Battery and electronics of a robot platform ride between its two cross rails, and this part holds them; 50 are needed a year. The rails' inner faces are 220 mm apart, and each has a slot for M5 nuts in its top face, 15 mm from the inner edge. The deck's underside is 30 mm above the rail tops. Below them, 85 mm is free, and moving wheel arms limit the length to 260 mm. The battery is 130 x 68 x 39 mm, weighs 0.72 kg and is held by a strap over its middle, with an M4 screw beyond each end, 156 mm apart. The circuit board is 160 x 124 mm and stands on six M3 posts, at ±74 by ±50 mm and 0 by ±57 mm from its middle. It has two plugs for the wheel motors at each end, 27 mm either side of its centre line, whose leads need a clip in line with each plug; a clip takes a 4.8 mm hole. Cables loop over both, and everything must lift out from above.

Lifting out from above suggests a tray that hangs from the rail tops. I bend it from 1.5 mm 5052 as a hat section: a floor, two walls and two flanges that lie on the rails. The load is light, and the walls stiffen the floor along its length.

The floor's underside hangs 38 mm below the rail tops. The battery then stands only 2.5 mm above them, which leaves 27.5 mm under the deck for its strap and the cable loops.

The tray is 219 mm wide outside, so it drops between the rails with 0.5 mm a side. The flanges reach about 10 mm past the slots' centre lines and take four M5 screws at ±70 mm.

Battery and board lie side by side, 10 mm apart. The length of 220 mm covers the board and the motor leads' clips, 24 mm beyond its ends. Board posts and strap nuts are pressed into plain laser-cut holes, so nothing needs a spanner from below.

The part in build123d (millimetres):

```python
"""Tray. Hangs by its flanges between the cross rails; the origin is under its floor."""

from itertools import pairwise
from build123d import *

CLEAR = {2: 2.2, 2.5: 2.7, 3: 3.4, 4: 4.5, 5: 5.5, 6: 6.6}
STANDOFF_D, CLINCH_D = 4.2, 5.4
PROFILE = 30
RAIL_CELLS = 3
RAIL_Z = 195
RAIL_W = RAIL_CELLS * PROFILE
RAIL_TOP = RAIL_Z + PROFILE / 2
AXLE_Y = 155
SHEET, BEND_R = 1.5, 1.5
TRAY_L, TRAY_Z, TRAY_FLANGE = 220, 172, 26
TRAY_HALF = AXLE_Y - RAIL_W / 2 - 0.5
TRAY_SCREWS = [(x, side * (AXLE_Y - PROFILE)) for side in (-1, 1) for x in (-70, 70)]
BATTERY_Y = -66
STRAP_SCREW_X = 78
BOARD = (160, 124)
BOARD_Y = 40
BOARD_HOLES = [(x, side * y) for side in (-1, 1) for x, y in ((-74, 50), (0, 57), (74, 50))]
CORNER_SIDES = [(-1, -1), (1, -1), (-1, 1), (1, 1)]
MOTOR_SOCKETS = [(sx * BOARD[0] / 2, sy * 27) for sx, sy in CORNER_SIDES]
CLIP_X = 104
CLIP_HOLE = 4.8
CLIPS = [(CLIP_X if x > 0 else -CLIP_X, BOARD_Y + y) for x, y in MOTOR_SOCKETS]


def bent_section(plane, points, thick=SHEET, radius=BEND_R):
    """The section of a sheet that is bent along a centre line."""
    line = [Vector(p) for p in points]
    ways = [(b - a).normalized() for a, b in pairwise(line)]
    turns = list(zip([ways[0], *ways], [*ways, ways[-1]]))
    shifts = [(a + b).rotate(Axis.Z, 90) * (thick / 2 / (1 + a.dot(b))) for a, b in turns]
    with BuildSketch(plane) as section:
        Polygon(*[p - s for p, s in zip(line, shifts)], *[p + s for p, s in zip(line, shifts)][::-1], align=None)
        for point, shift, (a, b) in list(zip(line, shifts, turns))[1:-1]:
            inward = shift if a.cross(b).Z > 0 else -shift
            fillet(section.vertices().sort_by_distance(point + inward)[0], radius)
            fillet(section.vertices().sort_by_distance(point - inward)[0], radius + thick)
    return section.sketch


y, low, high = TRAY_HALF - SHEET / 2, SHEET / 2, RAIL_TOP - TRAY_Z + SHEET / 2
half = [(y, low), (y, high), (y + TRAY_FLANGE, high)]
with BuildPart() as tray:
    extrude(bent_section(Plane.YZ, [*[(-a, b) for a, b in half[::-1]], *half]), TRAY_L / 2, both=True)
    ends = tray.edges().filter_by(Axis.Z).group_by(Axis.Y)
    fillet(ends[0] + ends[-1], 4)
    with Locations(*TRAY_SCREWS):
        Hole(CLEAR[5] / 2)
    with Locations(*[(x, BOARD_Y + y) for x, y in BOARD_HOLES]):
        Hole(STANDOFF_D / 2)
    with Locations(*[(side * STRAP_SCREW_X, BATTERY_Y) for side in (-1, 1)]):
        Hole(CLINCH_D / 2)
    with Locations(*CLIPS):
        Hole(CLIP_HOLE / 2)

result = tray.part
```
